A small pressure regulator stands on a PP shelf inside a steel enclosure. This part is the upright that hangs the shelf on the enclosure's side wall.

Measured from the left of two weld studs, M6 x 16, on that wall, as seen through it from outside:
- The second stud is 61 mm to the right, at the same height.
- The shelf board runs from 12 mm left of the datum to 73 mm right of it. Its underside is 20 mm above the studs and has a groove 3 mm deep for an 8 mm sheet.
- An 8 mm PP gusset, centred 33 mm to the right, braces the shelf and must be placed by this part.
- Regulator and hoses weigh 0.5 kg, centred 45 mm out from the wall.
- Dry air; 20 a year.

Shelf board and gusset are PP, so this piece is PP as well and the three are welded into one bracket. It is routed from 8 mm flame-retardant sheet, which fits the groove in the board.

The plate is 85 mm wide, like the board, and 37 mm high. Its top edge stands 3 mm into the board; its lower edge lies 14 mm below the studs. That edge is what the bracket tips about: 5 N x 45 mm / 14 mm pulls the two studs with 16 N together, so more height would gain little.

The stud holes are 6.6 mm, which allows for the scatter of welded studs. A groove 3 mm deep and 8.4 wide runs the full height of the inner face and holds the gusset upright while it is welded.

The part in build123d (millimetres):

```python
"""Shelf back. Seen from outside the enclosure, x runs to the right and y up; the left stud, the datum, is at x 1172, y 880.
z runs toward the wall: the inner face is at 0, and the face on the wall at 8."""

from build123d import *

CUT = Mode.SUBTRACT


def mid(pair):
    return (pair[0] + pair[1]) / 2


def span(pair):
    return pair[1] - pair[0]


def about(centre, size):
    return centre - size / 2, centre + size / 2


def grid(us, vs):
    return [(u, v) for u in us for v in vs]


HOUSING, HOUSING_PLAY = 3, 0.4  # a sheet's edge stands so deep in its groove, and has so much play across it
PANE = 8
SHELF_X = (1160, 1245)
SHELF_Z = 908
SHELF_STUDS = grid((1172, 1233), [880])
PROPORTIONAL_AT = (1205, 556)
SHELF_BACK_Z = (SHELF_Z - 42, SHELF_Z - PANE + HOUSING)
SHELF_GUSSET_X = about(PROPORTIONAL_AT[0], PANE)


def pad(xs, ys, zs, r=0, mode=Mode.ADD, plane=Plane.XY):
    """A rectangle with corner radius r, extruded through zs."""
    with BuildSketch(plane.offset(zs[0])) as outline:
        with Locations((mid(xs), mid(ys))):
            RectangleRounded(span(xs), span(ys), r) if r else Rectangle(span(xs), span(ys))
    extrude(outline.sketch, span(zs), dir=plane.z_dir, mode=mode)


def discs(d, points, zs, mode=Mode.ADD, plane=Plane.XY):
    with BuildSketch(plane.offset(zs[0])) as circles:
        with Locations(*points):
            Circle(d / 2)
    extrude(circles.sketch, span(zs), dir=plane.z_dir, mode=mode)


def holes(d, points, zs, plane=Plane.XY):
    discs(d, points, zs, CUT, plane)


def slots(length, width, points, zs, turn=0, plane=Plane.XY):
    with BuildSketch(plane.offset(zs[0])) as outlines:
        with Locations(*points):
            SlotOverall(length, width, rotation=turn)
    extrude(outlines.sketch, span(zs), dir=plane.z_dir, mode=CUT)


def housing(us, vs, face):
    """The groove in one face of a wall that places and carries the edge of another sheet. Its round ends run past that edge."""
    width, length = sorted((span(us) + HOUSING_PLAY, span(vs) + HOUSING_PLAY))
    slots(length + width, width, [(mid(us), mid(vs))], about(face, 2 * HOUSING), 90 * (span(vs) > span(us)))


with BuildPart() as part:
    pad(SHELF_X, SHELF_BACK_Z, (0, PANE))
    housing(SHELF_GUSSET_X, SHELF_BACK_Z, 0)
    holes(6.6, SHELF_STUDS, (0, PANE))

result = part.part
```
